A palletizing robot stands on a low steel plinth, a folded channel that is open at both ends. This part closes an end and ties the channel's two sides together.

- The channel is 750 mm wide and 150 mm high outside, of 4 mm weldable steel, with an outside bend radius of 8 mm at its two top corners. Its lower edges stand on the floor.
- At the front, two 80 × 80 mm anchor pads, 10 mm thick, are joined to the part's outer face, centred 340 mm either side of the middle and 40 mm above the floor. Each may pull or push with 2.2 kN vertically.
- At the rear, a beam 80 mm high runs across the outer face, centred 105 mm above the floor.
- One design should serve both ends.
- Indoor factory floor, wiped down. 600 a year.

Both ends need the same outline, and the pads and the beam are simply welded on where they belong. So the part is a plain plate without holes, and it doesn't matter which end it goes to.

It is laser cut from 4 mm S235, the channel's own thickness, so that the weld joins equal sections. The outline is the channel's full outside, 750 × 150 mm. The plate therefore covers the channel's cut edges, and the seam runs round the outside where it is easy to reach. The top corners have the 8 mm radius of the bends, and the lower corners stay square on the floor.

The anchor load runs parallel to the plate, but it acts on the pad's face, 12 mm in front of the plate's middle. Of the pad's width, 75 mm lies on the plate; the rest stands out past its edge. 2,200 N over 75 mm of 4 mm steel is about 7 MPa. The lever adds 2,200 N × 12 mm = 26.4 N·m. If that 75 mm strip bore it alone, it would bend at 26,400 / (75 × 4² / 6) = 132 MPa, which makes about 140 MPa in all, against a yield strength of 235 MPa. The channel's side, right behind the pad, takes part of this, so 4 mm is enough. Powder coating follows after welding.

The part in CadQuery (millimetres):

```python
"""Plinth end, drawn lying flat: x runs from its middle, y is the height over the floor, and z goes through its thickness."""

import cadquery as cq

half, h, t = 375, 150, 4

result = (
    cq.Workplane("XY")
    .box(2 * half, h, t, centered=(True, False, False))
    .edges("|Z and >Y")
    .fillet(2 * t)
)
```
